- The soft end of a prosthetic finger, which touches what the hand picks up.
- Datum: end face of the finger's core, on the spigot's axis. x toward the tip, y toward the finger's back.
- Core's end face: 13.6 mm wide, from y -5.2 to 5.9.
- Spigot on it: 10 mm long, 7.6 mm wide, 5 mm high. A barb stands out 0.5 mm all round at x 3.5, with a square step toward the core, and slopes down to 0.15 mm at x 5.5.
- The finger's length is fixed: the tip ends at x 15.
- Load: up to about 9 N in a pinch, on the palm side or the end.
- It must stay on in use, yet be replaceable when worn.
- Environment: skin, food, water, dust.
- 800 a year; it fits fingers of all lengths.

Grip asks for a soft skin with some depth, and replacement asks for a joint without glue. Moulded silicone gives both: it stretches over the barb and closes behind it.

- The cavity copies the spigot 0.2 mm undersize, at 7.4 × 4.8 mm, so the tip sits under light tension.
- The outside starts at the core's width of 13.6 mm and closes in a dome over the last 6.5 mm.
- About 3 mm of silicone lies under the spigot on the palm side and 5 mm beyond its end, where a pinch presses.

It is pressed in a split mould round a core pin. The barb's undercut needs no moving core, because the silicone stretches off the pin.

CAD program (build123d, mm):

```python
"""Fingertip."""

import math
from bisect import bisect
from itertools import accumulate
from build123d import *

STRETCH, BARB = 0.2, 0.5  # of silicone over its seat; the step that it catches behind
TIP = [(0, -6.8, 6.8, -5.2, 6.2, 2.6), (4, -6.9, 6.9, -5.6, 5.2, 2.5), (15, -6.6, 6.6, -5.4, 3.9, 2.3)]
SPIGOT = (10, 7.6, 5)  # long, wide, high
CUT = Mode.SUBTRACT
LENGTHWISE = Plane((0, 0, 0), x_dir=(1, 0, 0), z_dir=(0, 1, 0))  # rows of the digits


def section(x, y0, y1, z0, z1, n):
    """A superellipse across X: n = 2 is an ellipse, 6 nearly a rectangle."""
    edges, turns = [], [k * math.pi / 400 for k in range(401)]
    for high in ((z1 - z0) / 2, (z0 - z1) / 2):
        fine = [Vector(x, (y0 + y1) / 2 + (y1 - y0) / 2 * math.copysign(abs(math.cos(t)) ** (2 / n), math.cos(t)),
                       (z0 + z1) / 2 + high * round(math.sin(t), 12) ** (2 / n)) for t in turns]
        run = [0, *accumulate((b - a).length for a, b in zip(fine, fine[1:]))]
        spots = [(bisect(run, s := run[-1] * k / 12) - 1, s) for k in range(1, 12)]
        points = [fine[0], *(fine[i] + (fine[i + 1] - fine[i]) * ((s - run[i]) / (run[i + 1] - run[i])) for i, s in spots), fine[-1]]
        ways = [Vector(0, 0, math.copysign(run[-1] / 12, way * high)) for way in (1, -1)]
        edges.append(Edge.make_spline(points, ways, parameters=list(range(13)), scale=False))
    return Wire(edges)


def even(rows, count):
    """Rows at even steps, on curves that pass through the given ones without overshooting."""
    steps = [math.hypot(b[0] - a[0], max(abs(v - u) for u, v in zip(a[1:5], b[1:5]))) for a, b in zip(rows, rows[1:])]
    rates = [[(v - u) / h for u, v in zip(a, b)] for a, b, h in zip(rows, rows[1:], steps)]
    slopes = [rates[0], *([2 * p * q / (p + q) if p * q > 0 else 0 for p, q in zip(a, b)] for a, b in zip(rates, rates[1:])), rates[-1]]
    out = []
    for i in range(count):
        s, k = i * sum(steps) / (count - 1), 0
        while k < len(steps) - 1 and s > steps[k]:
            s, k = s - steps[k], k + 1
        t, h = s / steps[k], steps[k]
        out.append([(1 + 2 * t) * (1 - t) ** 2 * a + t * (1 - t) ** 2 * h * p + t * t * (3 - 2 * t) * b + t * t * (t - 1) * h * q
                    for a, b, p, q in zip(rows[k], rows[k + 1], slopes[k], slopes[k + 1])])
    return out


def body(rows, at, wall=0.0, dome=0.0, count=18):
    """A smooth solid through rows. wall gives the room inside it, which runs past its open ends; dome closes the far end over that depth."""
    if wall:
        near = [(rows[max(k - 1, 0)], rows[min(k + 1, len(rows) - 1)]) for k in range(len(rows))]
        rows = [[r[0], *(r[i] + wall * math.hypot(1, (b[i] - a[i]) / (b[0] - a[0])) * (1 if i % 2 else -1) for i in range(1, 5)), r[5]] for r, (a, b) in zip(rows, near)]
        rows[0][0] -= 0.5
        rows[-1][0] += -wall if dome else 0.5
    if dome:
        x, y0, y1, z0, z1, n = rows[-1]
        y, z = (y0 + y1) / 2, (z0 + z1) / 2
        rows = rows[:-1] + [(x - (dome - wall) * (1 - math.sqrt(1 - f * f)), y + (y0 - y) * f, y + (y1 - y) * f, z + (z0 - z) * f, z + (z1 - z) * f, n)
                            for f in (1, 0.97, 0.93, 0.87, 0.8, 0.7, 0.6, 0.5, 0.4, 0.3, 0.2, 0.12)]
    return Solid.make_loft([at * section(*r) for r in even(rows, count)])


def tip_spigot(less=0.0):
    long, wide, high = SPIGOT
    with BuildPart() as spigot:
        with BuildSketch(Plane.YZ):
            RectangleRounded(high - less, wide - less, 2)
        extrude(amount=long)
        fillet(spigot.edges().group_by(Axis.X)[-1], 1.5)
        with BuildSketch(Plane.YZ.offset(3.5)):  # barb
            RectangleRounded(high - less + 2 * BARB, wide - less + 2 * BARB, 2 + BARB)
        extrude(amount=2, taper=10)
    return spigot.part


def fingertip_body():
    return body(TIP, LENGTHWISE, dome=6.5)


with BuildPart() as tip:
    add(fingertip_body())
    add(tip_spigot(STRETCH), mode=CUT)

result = tip.part
```
